A ball screw lifts the tool slide of a dispensing robot. One piece must tie the ball nut to the slide without forcing the screw out of line. Datum: the slide's face and the centre of four M4 threads in it, 18 mm apart along the screw and 40 mm across.

- Screw axis: 22 mm from the face.
- Nut: body 28 mm across; flange 48 mm, with flats 40 mm apart, on the upper side; four M5 screws on a 38 mm circle, at 45° to the flats. The flange's seat may be at most 17 mm above the datum.
- Room: 50 mm between the slide's ribs, 48 mm from the face to the cover.
- Loads: 280 N along the screw. An end buffer, 10 mm across, strikes the lower side with 1,100 N, 18 mm off centre and 10 mm from the face. To meet it, the lower side must lie 15 mm below the datum.
- The slide is 10 mm thick at the threads.
- 300 a year.

If the bore located the nut, any error in height or squareness would bend the screw. I make the bore 28.5 mm, 0.5 mm wider than the nut, so the nut settles on the screw and its flange is tightened last. This play takes up errors in place only. The flange draws the nut flat against the upper face, so that face must be square to the one on the slide within 0.02 mm.

The block is 49.5 × 42 × 30 mm, milled from 6061. It fills the width between the ribs, which leaves 3.5 mm between the bore and each long M4 hole. These holes run through the full height: M4 × 50 screws clamp the whole block and enter 8 mm into the slide. The M5 threads are 12 mm deep, more than two diameters, as suits aluminium.

The buffer's blow is the hardest load. It tips the block over its upper edge, 24 mm from the lower screws: 1,100 × 10 / 24 = 458 N, shared by two. It also pushes the block along the slide and, being off centre, turns it. The worst-placed screw then has 1,100 / 4 + 1,100 × 18 × 20 / 1,924 = 481 N along the slide and 93 N across it, 490 N in all, to hold by friction. At a coefficient of 0.15 that takes 3.3 kN of preload; M4 screws of class 8.8, tightened to 3 N m, give about 4 kN. The lower face is unbroken where the buffer lands, beside the bore.

The part in build123d (millimetres):

```python
"""Nut housing. X points up along the screw and Z from the slide to the cover; the brief's datum is at (205, 0, 34)."""

from math import cos, radians, sin, tan
from build123d import *

CUT, ADD = Mode.SUBTRACT, Mode.ADD
UP = (0, 0, 1)
RIGHT = (1, 0, 0)
BACK = (0, 1, 0)
SIDES = (-1, 1)
PITCH = {3: 0.5, 4: 0.7, 5: 0.8, 6: 1.0, 8: 1.25}
TAP_DRILL = {3: 2.5, 4: 3.3, 5: 4.2, 6: 5.0, 8: 6.8}
CLEARANCE = {3: 3.4, 4: 4.5, 5: 5.5, 6: 6.6, 8: 9.0}
POINT_ANGLE = 140
LEAD_IN = 0.5
BLOCK_H = 24
CARRIAGE_T = 10
CARRIAGE_TOP = BLOCK_H + CARRIAGE_T
SLIDE_W = 70
SLIDE_RIB_T = 10
SCREW_W = 56
NUT_D = 28
NUT_CIRCLE = 38
NUT_BORE = NUT_D + 0.5  # the nut centres itself on the screw, and its flange screws are tightened last
HOUSING_U, HOUSING_W, Z_FRONT_W = (190, 220), SLIDE_W - 2 * SLIDE_RIB_T - 0.5, 76
HOUSING_SCREWS = [(u, s * 20) for u in (HOUSING_U[0] + 6, HOUSING_U[1] - 6) for s in SIDES]
NUT_SCREWS = [(s * NUT_CIRCLE / 2 * cos(radians(45)), SCREW_W + t * NUT_CIRCLE / 2 * sin(radians(45))) for s in SIDES for t in SIDES]


def blend(before, corner, after, radius):
    """Start, middle and end of the arc that rounds a corner."""
    a, b = (before - corner).normalized(), (after - corner).normalized()
    half = radians(a.get_angle(b)) / 2
    return corner + a * radius / tan(half), corner + (a + b).normalized() * radius * (1 / sin(half) - 1), corner + b * radius / tan(half)


def outline(corners):
    """A face through corners (x, y) or (x, y, radius)."""
    points = [Vector(c[0], c[1]) for c in corners]
    turns = [blend(points[k - 1], points[k], points[(k + 1) % len(points)], c[2]) if len(c) > 2 and c[2] else (points[k],) for k, c in enumerate(corners)]
    edges = []
    for turn, following in zip(turns, turns[1:] + turns[:1]):
        if len(turn) == 3:
            edges.append(Edge.make_three_point_arc(*turn))
        if (following[0] - turn[-1]).length > 1e-6:
            edges.append(Edge.make_line(turn[-1], following[0]))
    return Face(Wire(edges))


def rectangle(a, b, radius=0):
    return [(a[0], b[0], radius), (a[1], b[0], radius), (a[1], b[1], radius), (a[0], b[1], radius)]


def about(width, middle=0):
    return middle - width / 2, middle + width / 2


def prism(axis, corners, span, mode=ADD):
    """Extrudes an outline along X (corners in y, z), Y (x, z) or Z (x, y)."""
    low, high = sorted(span)
    plane, way = {"X": (Plane.YZ.offset(low), RIGHT), "Y": (Plane.XZ.offset(-low), BACK), "Z": (Plane.XY.offset(low), UP)}[axis]
    extrude(plane * outline(corners), high - low, way, mode=mode)


def slab(x, y, z, mode=ADD):
    prism("Z", rectangle(x, y), z, mode)


def seat(point, way):
    return Location(Plane(point, z_dir=way))


def turned(profile, way=UP, points=((0, 0, 0),), mode=ADD):
    """Revolves a closed profile of (diameter, height) about an axis through each point."""
    body = Solid.revolve(Plane.XZ * outline([(c[0] / 2, *c[1:]) for c in profile]), 360, Axis.Z)
    with Locations(*[seat(p, way) for p in points]):
        add(body, mode=mode)


def sink(steps, way, points):
    """Holes of (diameter, depth) steps, entered from a face that looks along way."""
    turned([(0, 0), *[(d, -z) for d, z in steps], *([(0, -steps[-1][1])] if steps[-1][0] else [])], way, points, CUT)


def tip(d, depth):
    return [(d, depth), (0, depth + d / 2 / tan(radians(POINT_ANGLE / 2)))]


def drilled(d, depth, way, points):
    sink([(d, 0), (d, depth)], way, points)


def tapped(size, depth, way, points):
    """A blind thread, with its pilot drilled three pitches deeper."""
    sink([(size, 0), (size, depth), (TAP_DRILL[size], depth), *tip(TAP_DRILL[size], depth + 3 * PITCH[size])], way, points)


def reamed(d, depth, way, points, blind=True):
    """A smooth hole with a lead-in."""
    sink([(d + 2 * LEAD_IN, 0), (d, LEAD_IN), (d, depth), *([(round(d) - 0.2, depth), *tip(round(d) - 0.2, depth + 1)] if blind else [])], way, points)


def at_x(x, points):
    return [(x, y, z) for y, z in points]


def at_z(z, points):
    return [(x, y, z) for x, y in points]


# Ties the ball nut to the slide
with BuildPart() as housing:
    slab(HOUSING_U, about(HOUSING_W), (CARRIAGE_TOP, Z_FRONT_W))
    reamed(NUT_BORE, HOUSING_U[1] - HOUSING_U[0], RIGHT, [(HOUSING_U[1], 0, SCREW_W)], blind=False)
    tapped(5, 12, RIGHT, at_x(HOUSING_U[1], NUT_SCREWS))
    drilled(CLEARANCE[4], Z_FRONT_W - CARRIAGE_TOP, UP, at_z(Z_FRONT_W, HOUSING_SCREWS))

result = housing.part
```
